Three cable chains lie on edge, side by side, along the front of a level beam, and their moving runs would sag. Give them something to slide on.

Datum: the chains' common fixed end, on the middle chain's centreline, at the beam face. Each chain is 26 mm wide and the pitch is 27 mm, so the lowest edge is 40 mm below the datum. The beam's lower edge is at least 63 mm below, with a 7.5 mm corner radius. The fixed runs lie on the face and the moving runs 60 to 76 mm in front of it. Brackets that travel with the chains begin at 76 mm. The loops roll out to 1,712 mm on the right, where the shorter beam ends at 1,715 mm; the moving ends go 825 mm to the left. The beam wall is 5 mm steel.

Each chain follows a head of its own, so the three moving runs shift against each other. On one of the two beams the chain that goes furthest left is the top one. Chains and cables weigh about 5 kg. Two beams a machine, 20 parts a year.

One bent angle carries both runs of the lowest chain; the other two need flat shelves on the beam itself, which I ask for below. I laser-cut the angle from 2 mm DC01, bend it once and powder coat it, which also gives the chains a smooth surface.

The shelf lies 0.5 mm under the lowest chain and reaches 68 mm out from the beam. That supports half the depth of the moving run and stays 8 mm short of the travelling brackets. The other leg hangs down the beam face and ends 62.5 mm below the datum, just short of the beam's edge.

It is 2,425 mm long, from 720 mm left of the fixed end to 1,705 mm right. On the left the chain bridges the last 105 mm to its moving end; on the right the round of the loop passes the sheet by 7 mm.

Sixteen M5 button screws, 159 mm apart, go into threads in the beam wall. For 5 kg that is plenty; the close pitch keeps the long thin leg flat.

This ledge alone does not stop the upper two chains from sagging. With the top chain's head at the far left and the other heads at the right, about 1.5 m of its moving run would have nothing under it but this shelf, 58.5 mm lower, and it could sag into the next chain's way. So I ask the beams' designer for a 2 mm shelf under each of the upper two, as long as this one and 68 mm deep, and for a pitch of 29 mm instead of 27: 26 mm of chain, 2 mm of sheet and 0.5 mm on each side of it. The outer chains' screw holes move out 2 mm with it, in the beam and in the heads' plates that carry the travelling brackets. The fixed runs leave no room on the beam face for a leg or screw heads, so these two shelves are flat and are welded to the beam before it is painted, with short beads in notches in their back edge, ground flush, and are set square once cool. Just left of the fixed end each needs a cut-out, 100 mm long and 40 mm deep from the face, for the cables that come out of the beam there. I also ask for the cable tray behind the lower beam's chains to be left out: it covers the face where the shelves are welded, and its screw heads would catch the top chain. At the wider pitch the lowest chain's edge is 42 mm below the datum, so this shelf is drawn with its top at 42.5 mm. I have it cut only once the beams' designer has agreed to both: at 27 mm it would lie 2.5 mm under the lowest chain, and the upper two would still sag.

The part in CadQuery (millimetres):

```python
"""Chain ledge. The lowest chain of a beam lies on it."""

import cadquery as cq

CHAIN_LOOP = 76
CHAIN_LANE = 29  # 26 of chain, a 2 mm shelf and 0.5 on each side of it
HEAD_CHAIN_X = 1280
CHAIN_LEDGE_X = (560, 2985)
CLEARANCE = {3: 3.4, 4: 4.5, 5: 5.5, 6: 6.6, 8: 9, 10: 11, 12: 13.5, 16: 17.5}


def grid(us, vs):
    return [(u, v) for u in us for v in vs]


def spread(first, last, count):
    return [first + (last - first) * k / (count - 1) for k in range(count)]


LEDGE_ROW = grid(spread(CHAIN_LEDGE_X[0] - HEAD_CHAIN_X + 20, CHAIN_LEDGE_X[1] - HEAD_CHAIN_X - 20, 16), [-53])

v = -1.5 * CHAIN_LANE  # the middle of the shelf's sheet
ledge = (
    cq.Workplane("YZ", origin=(CHAIN_LEDGE_X[0] - HEAD_CHAIN_X, 0, 0))
    .moveTo(v - 19, 0)
    .lineTo(v - 3, 0)
    .tangentArcPoint((v + 1, 4), relative=False)
    .lineTo(v + 1, CHAIN_LOOP - 8)
    .lineTo(v - 1, CHAIN_LOOP - 8)
    .lineTo(v - 1, 4)
    .tangentArcPoint((v - 3, 2), relative=False)
    .lineTo(v - 19, 2)
    .close()
    .extrude(CHAIN_LEDGE_X[1] - CHAIN_LEDGE_X[0])
)
holes = cq.Workplane("XY").pushPoints(LEDGE_ROW).circle(CLEARANCE[5] / 2).extrude(2)

result = ledge.cut(holes)
```
